We need the sheet for a motor stator, stacked 70 mm long. At 1,500 motors a year and 0.5 mm a sheet that makes 210,000.

All sizes are from the axis. The rotor is 98.84 in diameter and wants about 0.6 mm of air. It has eight poles of 0.56 mWb each. Twelve coils lie one side to a slot, so there are 24 equal slots; each takes 44 turns of two 1.0 mm wires (69 mm² of copper) that fill about 43% of the bare slot. The wires are fed in from the bore.

Outside, an aluminium frame bored to 160.00 is shrunk on and must still grip at 100 °C, where it has lost 0.14 mm. A 3 mm pin reaches in to radius 77.8 to set the angle. The stack is joined by six weld seams along its outside, which must not touch the frame.

The quantity pays for a progressive die, in M400-50A strip 0.5 mm thick. The bore is 100 mm, which leaves 0.58 mm of air. The outside is 160.25 mm: of the 0.25 mm grip, 0.11 mm remains when hot.

Teeth are 5 mm wide with parallel sides. Peak gap flux is about 0.32 T, so a tooth carries 0.32 x 13.1 / 5 = 0.84 T, well short of saturation. Between them lies a round-bottomed slot of about 160 mm², and 69 / 160 is the 43% asked for. Its mouth is 2.5 mm, enough for two wires side by side.

The six weld grooves, 3.1 mm deep, keep the seams below the outside. They lie behind teeth, where the back iron is deepest. So does the pin's notch, 3.8 mm wide, with its floor at radius 77.2, 0.6 mm below the pin's tip.

The part in CadQuery (millimetres):

```python
"""Stator lamination."""

import math
import cadquery as cq

SHEET_T = 0.5
STATOR_D, STATOR_SHRINK, STATOR_BORE = 160, 0.25, 100
SLOTS, TOOTH_W, SLOT_TOP, SLOT_ROUND_AT, SLOT_MOUTH = 24, 5, 51.5, 62.5, 2.5
SLOT_PITCH = 360 / SLOTS
WELD_GROOVES, WELD_GROOVE_R, WELD_GROOVE_AT = range(15, 360, 60), 2, 79
STATOR_NOTCH = (3.8, 2.8)


def polar(r, angle):
    return r * math.cos(math.radians(angle)), r * math.sin(math.radians(angle))


def tan(angle):
    return math.tan(math.radians(angle))


def slot_half_width(u, inset):
    return u * tan(SLOT_PITCH / 2) - (TOOTH_W / 2 + inset) / math.cos(math.radians(SLOT_PITCH / 2))


def slot_round(inset):
    return SLOT_ROUND_AT * math.sin(math.radians(SLOT_PITCH / 2)) - TOOTH_W / 2 - inset


def slot_outline(inset, top):
    """A slot between parallel teeth, from top out to its round bottom, drawn in by inset."""
    du, dv = polar(slot_round(inset), 90 + SLOT_PITCH / 2)
    return (
        cq.Workplane("XY")
        .moveTo(top, -slot_half_width(top, inset))
        .lineTo(SLOT_ROUND_AT + du, -dv)
        .threePointArc((SLOT_ROUND_AT + slot_round(inset), 0), (SLOT_ROUND_AT + du, dv))
        .lineTo(top, slot_half_width(top, inset))
        .close()
    )


def stator_notch():
    width, depth = STATOR_NOTCH
    return (
        cq.Workplane("XY")
        .center(0, STATOR_D / 2 - depth + (depth + 1) / 2)
        .rect(width, depth + 1)
        .extrude(SHEET_T)
        .edges("|Z")
        .fillet(0.5)
    )


mouth = cq.Workplane("XY").center(SLOT_TOP - 1, 0).rect(4, SLOT_MOUTH).extrude(SHEET_T)
slot = slot_outline(0, SLOT_TOP).extrude(SHEET_T).union(mouth).val()

weld_grooves = (
    cq.Workplane("XY")
    .pushPoints([polar(WELD_GROOVE_AT, a) for a in WELD_GROOVES])
    .circle(WELD_GROOVE_R)
    .extrude(SHEET_T)
)

lamination = (
    cq.Workplane("XY")
    .circle((STATOR_D + STATOR_SHRINK) / 2)
    .circle(STATOR_BORE / 2)
    .extrude(SHEET_T)
    .polarArray(0, SLOT_PITCH / 2, 360, SLOTS)
    .eachpoint(lambda loc: slot.moved(loc), combine="cut")
    .cut(weld_grooves)
    .cut(stator_notch())
)

result = lamination
```
